The instrument bay of an unmanned survey aircraft needs a lift-off cover. A satellite antenna works beneath it. Sizes in mm: x from the middle plane, y from the nose tip, z from the ground.

1. Continue the body's lines. Crown: z 1022 at y 310, 1198 at 600, 1230 at 780, 1216 at 1000, 1173 at 1270. Half width: 200 at y 310, 246 at 600, 258 from 1000.
2. Lap 25 over the body sides, down to a line through y/z 180/985, 350/930, 620/890, 920/896, 1130/940 and 1290/1000. The body is widest below this line.
3. End at the next panel, on an arc from y 1475 in the middle to about 1265 at the sides.
4. Use the M4 threads provided: five a side, about 200 apart, and three at the rear at x -120, 0 and 120.
5. Clear cable loops up to z 1075 within x ±150, from y 700 aft.
6. Stand 190 km/h, sun and rain.
7. 20 a year.

The antenna rules out metal, and sun and rain call for a plastic that weathers well, so I choose ASA. At 20 a year a double-curved cover suits sheet formed over one simple tool. The body is widest below the lower edge, so the formed piece lifts straight off the tool, and later straight off the aircraft.

The wall is 1.85 mm. Its inside lies 0.1 mm off the body's lines, so the edge laps over the sides and needs no moulded recess. The router trims the lower edge to the given line and the rear edge to the arc, 0.6 mm short of the next panel. Left open, these joints would let rain in: the front edge faces the airstream, whose 1.7 kPa can push water up by 170 mm, past the 25 mm lap, and beyond x ±160 nothing backs the rear gap. So polyurethane sealing tape 25 mm wide goes over the front edge, back to the first screws, and over the rear joint, where 7 mm of it lies on the cover, clear of the screw heads. It is soft enough to fold or stretch as the cover grows and shrinks, and is renewed each time the cover has been off.

At 190 km/h the air can lift with about 1.7 kPa on 0.56 m², some 950 N. The 13 screws share that at 73 N each. Round holes of 4.5 mm leave 0.25 mm each way for fitting. At the sides that is too little for growth in the sun: ASA grows by about 0.095 mm per metre and kelvin, so a cover 20 K warmer than the sides gains 2.2 mm over the 1.15 m from the rear screws to the front ones. So the ten side holes are slots of 4.5 x 9 mm, which leave 2.5 mm each way. They run fore and aft, as the cover grows; along the edge, which slopes at the front, they would bind. Washers of 15 mm cover them even with the screw at one end. The side screws are tightened only lightly, so that the cover can slide, and a nylon patch on the thread keeps them from shaking loose. The three holes at the rear are round and hold the cover in place.

The part in CadQuery (millimetres):

```python
"""Dome."""

import math
import cadquery as cq

DOME_WALL = 1.85
BOND = 0.1  # gap between the cover and the body's lines
CLEAR = {3: 3.4, 4: 4.5, 5: 5.5, 6: 6.6, 8: 9}  # clearance holes
HULL = [(0.3, 8, 0, 749, 756, 753, 2, 2), (4, 26, 0, 738, 764, 753, 2, 2), (50, 88, 0, 685, 803, 753, 2, 2.1),
        (110, 128, 0, 630, 851, 755, 2, 2.2), (200, 168, 10, 586, 927, 761, 2, 2.3), (310, 200, 30, 561, 1022, 773, 2, 2.4),
        (450, 228, 60, 546, 1126, 792, 2, 2.5), (600, 246, 90, 540, 1198, 814, 2.1, 2.6), (780, 255, 115, 540, 1230, 837, 2.2, 2.7),
        (1000, 258, 135, 544, 1216, 860, 2.3, 2.8), (1270, 258, 152, 560, 1173, 878, 2.5, 2.9), (1500, 258, 165, 587, 1143, 890, 2.8, 3),
        (1750, 258, 172, 617, 1126, 897, 3, 3), (1920, 258, 175, 638, 1122, 900, 3.1, 3), (2170, 258, 175, 648, 1122, 900, 3.1, 3),
        (2500, 258, 175, 648, 1122, 900, 3.1, 3)]
HULL_POINTS, HULL_STEP = 32, 2.6  # of the loft: points up a side, and the step of y ** 0.6 between sections
HULL_END = 4260
SPINE_EDGE = 990  # the spine, which is the next panel, comes down to here
LIP, SEAM_GAP = 25, 0.6  # dome and spine lap over the sides: forming gives no crisp recess
DOME_TOP = -BOND - DOME_WALL
DOME_SEAM = [(180, 985), (350, 930), (620, 890), (920, 896), (1130, 940), (1290, SPINE_EDGE + 10)]  # y, z
DOME_BACK = (1150, 268, 325)  # its rear edge from above: centre, half width and half length of an ellipse
DOME_SCREWS = (2, 5, 8, 11, 14)
SIDE_SLOT = 9  # length of the side screws' holes, fore and aft: the cover grows in the sun
ARCH_SCREWS = (-120, 0, 120)


def sin(degrees):
    return math.sin(math.radians(degrees))


def cos(degrees):
    return math.cos(math.radians(degrees))


def between(ends, share):
    return ends[0] + (ends[1] - ends[0]) * share


def interval(keys, key):
    """The index of the last of the rising keys that is not above key."""
    return sum(k <= key for k in keys) - 1


def blend(keys, rows, key):
    """The row at key, on curves that pass through all rows and never overshoot them."""
    k = min(max(interval(keys, key), 0), len(keys) - 2)
    h = keys[k + 1] - keys[k]
    t = min((key - keys[k]) / h, 1)

    def rate(i, column):
        i = min(max(i, 0), len(keys) - 2)
        return (rows[i + 1][column] - rows[i][column]) / (keys[i + 1] - keys[i])

    def slope(i, column):
        p, q = rate(i - 1, column), rate(i, column)
        return 2 * p * q / (p + q) if p * q > 0 else 0

    return [(1 + 2 * t) * (1 - t) ** 2 * a + t * (1 - t) ** 2 * h * slope(k, c) + t * t * (3 - 2 * t) * b + t * t * (t - 1) * h * slope(k + 1, c)
            for c, (a, b) in enumerate(zip(rows[k], rows[k + 1]))]


def hull_row(y):
    return blend([math.sqrt(row[0]) for row in HULL], [row[1:] for row in HULL], math.sqrt(max(y, 0.01)))


def hull_level(x, y, z):
    """1 on the fuselage's surface, less inside."""
    half, flat, keel, crown, mid, above, below = hull_row(y)
    if z >= mid:
        return ((abs(x) / half) ** above + ((z - mid) / (crown - mid)) ** above) ** (1 / above)
    return ((max(abs(x) - flat, 0) / (half - flat)) ** below + ((mid - z) / (mid - keel)) ** below) ** (1 / below)


def hull_normal(point, e=0.01):
    x, y, z = point.toTuple()
    return cq.Vector(hull_level(x + e, y, z) - hull_level(x - e, y, z), hull_level(x, y + e, z) - hull_level(x, y - e, z),
                     hull_level(x, y, z + e) - hull_level(x, y, z - e)).normalized()


def hull_point(inside, way):
    """Where a line from a point inside meets the surface."""
    inside, way, near, far = cq.Vector(inside), cq.Vector(way).normalized(), 0, 800
    for _ in range(32):
        half = (near + far) / 2
        near, far = (half, far) if hull_level(*(inside + way * half).toTuple()) < 1 else (near, half)
    return inside + way * near


def hull_seat(inside, way):
    """A place on the surface, with z outward."""
    point = hull_point(inside, way)
    normal = hull_normal(point)
    return cq.Plane(origin=point, xDir=cq.Vector(0, 1, 0) - normal * normal.y, normal=normal)


def hull_outline(y):
    """Even steps round the section at y, from the keel up the port side and back, each with its normal."""
    half, flat, keel, crown, mid, above, below = hull_row(y)
    turns = [45 - 45 * cos(k * 180 / 300) for k in range(301)]
    fine = [(0, keel)] * (flat > 0) + [(flat + (half - flat) * sin(t) ** (2 / below), mid - (mid - keel) * cos(t) ** (2 / below)) for t in turns]
    fine += [(half * cos(t) ** (2 / above), mid + (crown - mid) * sin(t) ** (2 / above)) for t in turns[1:]]
    run = [0]
    for a, b in zip(fine, fine[1:]):
        run.append(run[-1] + math.dist(a, b))
    side = [cq.Vector(0, y, keel)]
    for k in range(1, HULL_POINTS):
        s = run[-1] * k / HULL_POINTS
        i = interval(run, s)
        x, z = (between(ends, (s - run[i]) / (run[i + 1] - run[i])) for ends in zip(fine[i], fine[i + 1]))
        side.append(cq.Vector(x, y, z))
    points = [*side, cq.Vector(0, y, crown), *(cq.Vector(-p.x, y, p.z) for p in side[:0:-1])]
    return [(p, hull_normal(p)) for p in points]


def hull_wire(y, depth, square=False):
    """The top of the section, depth under the surface, closed by a chord."""
    points = [p - n * depth for p, n in hull_outline(y)[11:2 * HULL_POINTS - 10]]
    if square:
        points = [cq.Vector(p.x, points[0].y, p.z) for p in points]
    top = cq.Edge.makeSpline(points, parameters=list(range(len(points))))
    return cq.Wire.assembleEdges([top, cq.Edge.makeLine(points[-1], points[0])])


def dome_body(depth):
    """The curved front of the fuselage between two stations, depth under its surface."""
    start, end = 140 - depth, 1700 + depth
    count = round((end ** 0.6 - start ** 0.6) / HULL_STEP)
    stations = [between((start ** 0.6, end ** 0.6), k / count) ** (1 / 0.6) for k in range(count + 1)]
    return cq.Solid.makeLoft([hull_wire(y, depth, square=y in (stations[0], stations[-1])) for y in stations])


def seam_line(rise):
    """The dome's lower edge as points (y, z), rise above it, up to where it meets the spine's edge."""
    line = cq.Edge.makeSpline([cq.Vector(y, z, 0) for y, z in DOME_SEAM])

    def point(t):
        p, along = line.positionAt(t), line.tangentAt(t)
        return p.x - along.y * rise, p.y + along.x * rise

    near, far = 0.5, 1
    for _ in range(30):
        half = (near + far) / 2
        near, far = (half, far) if point(half)[1] < SPINE_EDGE + rise else (near, half)
    return [point(near * k / 16) for k in range(16)] + [(point(near)[0], SPINE_EDGE + rise)]


def below_seam(rise):
    """All that lies under the seam of dome and spine, with the seam raised by rise."""
    line = seam_line(rise)
    return (
        cq.Workplane("YZ", origin=(-300, 0, 0))
        .spline(line, parameters=list(range(len(line))))
        .lineTo(HULL_END + 99, SPINE_EDGE + rise)
        .lineTo(HULL_END + 99, 400)
        .lineTo(-99, 400)
        .lineTo(-99, line[0][1])
        .close()
        .extrude(600)
    )


def dome_plan(grow):
    """All that lies ahead of the dome's rear edge, seen from above."""
    y, across, along = DOME_BACK
    return (
        cq.Workplane("XY", origin=(0, 0, 700))
        .moveTo(across + grow, y)
        .ellipseArc(across + grow, along + grow, 0, 180)
        .lineTo(-across - grow, 0)
        .lineTo(across + grow, 0)
        .close()
        .extrude(700)
    )


def rod(place, d, reach):
    """A cylinder through a place on the surface, with its reach to either side."""
    return cq.Solid.makeCylinder(d / 2, 2 * reach, place.origin - place.zDir * reach, place.zDir)


def make_dome():
    dome = (
        dome_plan(-SEAM_GAP)
        .cut(below_seam(0))
        .intersect(cq.Workplane(obj=dome_body(DOME_TOP)))
        .cut(cq.Workplane(obj=dome_body(-BOND)))
    )
    for place in dome_screws(1) + dome_screws(-1):
        dome = dome.cut(cq.Workplane(place).slot2D(SIDE_SLOT, CLEAR[4]).extrude(7, both=True))
    return dome.cut(cq.Workplane().newObject(dome_holes()))


def dome_screws(hand):
    line = seam_line(LIP / 2)
    return [hull_seat((0, *line[k]), (hand, 0, 0)) for k in DOME_SCREWS]


def arch_screws():
    y, across, along = DOME_BACK
    return [hull_seat((x, y + (along - LIP / 2) * math.sqrt(1 - (x / (across - LIP / 2)) ** 2), 900), (0, 0, 1)) for x in ARCH_SCREWS]


def dome_holes():
    """The round ones, at the rear."""
    return [rod(place, CLEAR[4], 7) for place in arch_screws()]


result = make_dome()
```
